The left end of a 3D printer's crossbeam needs a carriage that joins it to its wheels and turns two belts. Datum: middle of the beam's end face; x outward, y rearward, z up, in mm.

- Beam: 20 (y) x 40 (z); M5 nut slots at z ±10 on its sides and y 0 above and below.
- Wheels: M5 axles along x at (y, z) = (±21, 26) and (0, -26); their spacers seat at x 6. They run above and below a side rail, z -20 to 20, whose near face is at x 7.5 and has V-slots at z ±10, 9.2 wide at the face; the belts below, 1.4 thick, run 0.6 deep in them. The lower wheel needs adjustable preload.
- Idlers, 9.5 high, 11.5 across, on upright M3 bolts: (-10.5, -16, 10) and (1.7, 16, -10). Belts come along the beam's sides, their middles at y ±10.3, and turn 90° at up to 26 N: forward at the front idler, rearward at the rear one.
- Two 6 mm wide belt runs lie along y, their near faces at x 6.7: one passes the whole carriage at z 10, the other runs rearward from the rear idler at z -10.
- The print head must stop at x -36. A switch lever, y 23 to 26.5, from z 15.6 up, is then pressed at x -17.
- Room temperature. One a year.

Everything hangs on one 6 mm wheel plate, 54 wide. From its back grows a sleeve 24 long with 4.8 mm walls and 0.4 of play round the beam. Tongues above and below run on to x -36: they are the head's stop, and lengthen the grip on the beam. Four M5 screws hold it.

The idlers sit in forks 9.9 high, open at the side, so a 9.5 stack slips in. At 26 N an idler pulls 26 × √2 = 37 N, which its M3 bolt passes to plastic above and below.

The belts would clear the plate by only 0.7, so two grooves 1 deep make it 1.7. The lower axle has a slot with 0.6 of movement each way, and an M3 screw in a trapped nut pushes it up to set the preload. A block ending at x -17 works the switch.

PLA gives the stiffest print, and nothing here is hot. It is printed on the wheel plate with the socket upright. The web beside the front fork, x -21 to -24, then starts in the air and needs support.

CAD program (CadQuery, mm):

```python
"""Y carriage left. It is drawn with x outward and mirrored at the end, so in the result outward is -x."""

import math
import cadquery as cq

EX = cq.Vector(1, 0, 0)
EY = cq.Vector(0, 1, 0)
EZ = cq.Vector(0, 0, 1)
SIDES = (-1, 1)
CELL = 20
HALF, WIDE = CELL / 2, 2 * CELL
WALL = 5
LEAD_IN = 0.8
SOCKET_PLAY, FORK_PLAY = 0.4, 0.4  # in all: of a rail in a closed socket, and of a stack of bearings in its fork
M3_HOLE = 3.4
M5_HOLE = 5.5
AXLE_HOLE = 5.2
M3_SINK = 6.4
M3_TRAP = 5.7
M5_TRAP = 8.3
M3_NUT = 2.4
LOCK_NUT_ROOM = 4.4
FRAME_X = 262.5
SIDE_X = FRAME_X - HALF
WHEEL_OFF = 6
MR105 = (5, 10, 4)
WHEEL_SHIM = (5.1, 7.6, 1)
SPACER_L = 7
WHEEL_HALF = MR105[2] + WHEEL_SHIM[2] / 2
PLATE_OFF = WHEEL_HALF + SPACER_L
WHEEL_SET = 0.6  # the lower axle of a Y carriage moves this far each way in its slots, to set the preload
OVER_WIDE = CELL + WHEEL_OFF
BELT_T = 1.4
PULLEY_OD = 12.22
BELT_TOOTH = 0.75
BELT_WAY = (9, 1)
F623 = (3, 10, 4)
IDLER_SHIM = (3.05, 6, 0.5)
IDLER_GRIP = 16
IDLER_H = 2 * F623[2] + 3 * IDLER_SHIM[2]
IDLER_FORK = IDLER_H + FORK_PLAY
ON_PULLEY, ON_IDLER = (PULLEY_OD + BELT_T) / 2 - BELT_TOOTH, (F623[1] + BELT_T) / 2
BELT_MOTOR_X = 236.3
OUTER_IDLER_X, INNER_IDLER_X = BELT_MOTOR_X + ON_PULLEY - ON_IDLER, BELT_MOTOR_X - ON_PULLEY - ON_IDLER
BEAM_IDLER_Y = 16
CARRIAGE_T, Y_PLATE_W, Y_PLATE_H, Y_WHEEL_PITCH, Y_BOSS_W, Y_BOSS_Z, JACK_NUT_Z = 6, 54, 66, 42, 16, -38, -32
SLEEVE_L, TONGUE_L, TONGUE_SCREW, SLEEVE_SCREW = 24, 36, 28, 13
BEAM_END = SIDE_X - PLATE_OFF - CARRIAGE_T
Y_WHEELS = ((-Y_WHEEL_PITCH / 2, OVER_WIDE), (Y_WHEEL_PITCH / 2, OVER_WIDE), (0, -OVER_WIDE))
STRIKER_L, STRIKER_Z = 17, 18


def span(size, middle=0):
    return middle - size / 2, middle + size / 2


def block(x, y, z):
    """A box between two values of each of x, y and z."""
    middle = (sum(x) / 2, sum(y) / 2, sum(z) / 2)
    return cq.Workplane("XY", origin=middle).box(*(abs(b - a) for a, b in (x, y, z)))


def rod(at, way, d, length):
    """A cylinder that starts at a point and runs along way."""
    return cq.Workplane(cq.Plane(at, normal=way)).circle(d / 2).extrude(length)


def lead_in(mouth, way, size, along=EX):
    """A 45 degree chamfer on a pocket (size: its sides) that runs along way."""
    length, width = size[0] + 2 * LEAD_IN, size[1] + 2 * LEAD_IN
    return cq.Workplane(cq.Plane(mouth, along, along.cross(way))).wedge(
        length, LEAD_IN, width,
        LEAD_IN, LEAD_IN, length - LEAD_IN, width - LEAD_IN,
        centered=(True, False, True),
    )


def y_plate():
    """The plate of a Y carriage, from x = 0 outward. An M3 screw in a trapped nut pushes the lower axle up its slot."""
    w, h, boss, middle = Y_PLATE_W / 2, Y_PLATE_H / 2, Y_BOSS_W / 2, CARRIAGE_T / 2
    return (
        cq.Workplane("YZ")
        .polyline([(-w, h), (w, h), (w, -h + 2), (boss + 3, -h), (boss, Y_BOSS_Z), (-boss, Y_BOSS_Z), (-boss - 3, -h), (-w, -h + 2)])
        .close()
        .extrude(CARRIAGE_T)
        .edges("|X")
        .fillet(3)
        .cut(cq.Workplane("YZ").pushPoints(Y_WHEELS[:2]).circle(AXLE_HOLE / 2).extrude(CARRIAGE_T))
        .cut(cq.Workplane("YZ").center(*Y_WHEELS[2]).slot2D(2 * WHEEL_SET + AXLE_HOLE, AXLE_HOLE, 90).extrude(CARRIAGE_T))
        .cut(block((0, CARRIAGE_T), span(M3_TRAP), (JACK_NUT_Z - M3_NUT, JACK_NUT_Z + 0.2)))
        .cut(rod((middle, 0, Y_BOSS_Z), EZ, M3_HOLE - 0.2, -OVER_WIDE - Y_BOSS_Z))
    )


def carriage_idlers(level):
    """Front and rear idler of a Y carriage whose own motor's belt lies at level, and the side that each bolt comes from."""
    return [
        (cq.Vector(INNER_IDLER_X - BEAM_END, -BEAM_IDLER_Y, level), math.copysign(1, level)),
        (cq.Vector(OUTER_IDLER_X - BEAM_END, BEAM_IDLER_Y, -level), -1),
    ]


def y_carriage(level, striker):
    """Origin at the middle of the beam's end, x outward."""
    y, z = HALF + WALL, CELL + WALL
    (front, front_side), (rear, rear_side) = carriage_idlers(level)
    fork, groove_floor = (HALF - 1.5, rear.y + 6.5), CARRIAGE_T - BELT_WAY[1]
    front_head = front.z + front_side * IDLER_GRIP / 2
    front_nut = (front.z - front_side * IDLER_GRIP / 2, front.z - front_side * (IDLER_GRIP / 2 + LOCK_NUT_ROOM))

    carriage = y_plate().union(block((-SLEEVE_L, 0), (-y, y), (-z, z)))
    for s in SIDES:
        carriage = carriage.union(block((-TONGUE_L, 0), (-y, y), (s * CELL, s * z)))  # the head stops on these tongues
        carriage = carriage.union(
            cq.Workplane("XZ", origin=(0, s * y, 0))
            .polyline([(0, z), (0, Y_PLATE_H / 2), (-SLEEVE_L, z)])
            .close()
            .extrude(s * 3)
        )
    carriage = (
        carriage
        .union(block((-SLEEVE_L, 0), (-y - 9, -y), (front_head, front_nut[1])))
        .union(block((-SLEEVE_L, 3 - SLEEVE_L), (-y - 9, -y), (front.z, -front_side * z)))
        .union(block((-6, 0), (y, y + 9.5), span(IDLER_GRIP, rear.z)))
    )
    if striker:
        carriage = carriage.union(block((-STRIKER_L, 0), (y, Y_PLATE_W / 2), span(4, STRIKER_Z)))  # works the X switch

    carriage = (
        carriage
        .cut(block((-TONGUE_L, 0), span(CELL + SOCKET_PLAY), span(WIDE + SOCKET_PLAY)))
        .cut(lead_in((-TONGUE_L, 0, 0), EX, (2 * WIDE, WIDE + SOCKET_PLAY), EY))
        .cut(block((-17, 0), span(M5_TRAP), (-z, -HALF)))  # holds the lower axle's nut by two flats
        .cut(lead_in((-SLEEVE_L / 2 - LEAD_IN, -y - 9, front.z), EY, (SLEEVE_L, IDLER_FORK)))
        .cut(block((-SLEEVE_L, 0), (-y - 9, -HALF), span(IDLER_FORK, front.z)))
    )
    for s in SIDES:
        carriage = carriage.cut(block((groove_floor, CARRIAGE_T), span(Y_PLATE_W), span(BELT_WAY[0], s * HALF)))  # the belts run past here
    if level < rear.z:
        carriage = carriage.cut(block((rear.x, CARRIAGE_T), span(M3_SINK, rear.y), span(BELT_WAY[0], level)))  # the way for the rear bolt's head opens into the groove
    carriage = (
        carriage
        .cut(block((-SLEEVE_L, CARRIAGE_T), fork, span(IDLER_FORK, rear.z)))
        .cut(lead_in((CARRIAGE_T, sum(fork) / 2, rear.z), EX * -1, (fork[1] - fork[0], IDLER_FORK), EY))
    )
    for at, side in ((front, front_side), (rear, rear_side)):
        head = at + EZ * (side * IDLER_GRIP / 2)
        carriage = carriage.cut(rod(head, EZ * -side, M3_HOLE, IDLER_GRIP))
        carriage = carriage.cut(rod(head, EZ * side, M3_SINK, 2 * z))
    carriage = (
        carriage
        .cut(block(span(M3_TRAP, front.x), (-y - 9, front.y + 3.5), front_nut))
        .cut(block((rear.x - 3.5, CARRIAGE_T), span(M3_TRAP, rear.y), (rear.z + IDLER_GRIP / 2, rear.z + IDLER_GRIP / 2 + LOCK_NUT_ROOM)))
    )
    for s in SIDES:
        carriage = carriage.cut(rod((-TONGUE_SCREW, 0, s * z), EZ * -s, M5_HOLE, WALL))
        carriage = carriage.cut(rod((-SLEEVE_SCREW, s * y, s * level), EY * -s, M5_HOLE, WALL))
    return carriage


piece = y_carriage(HALF, True)

result = piece.mirror("YZ")
```
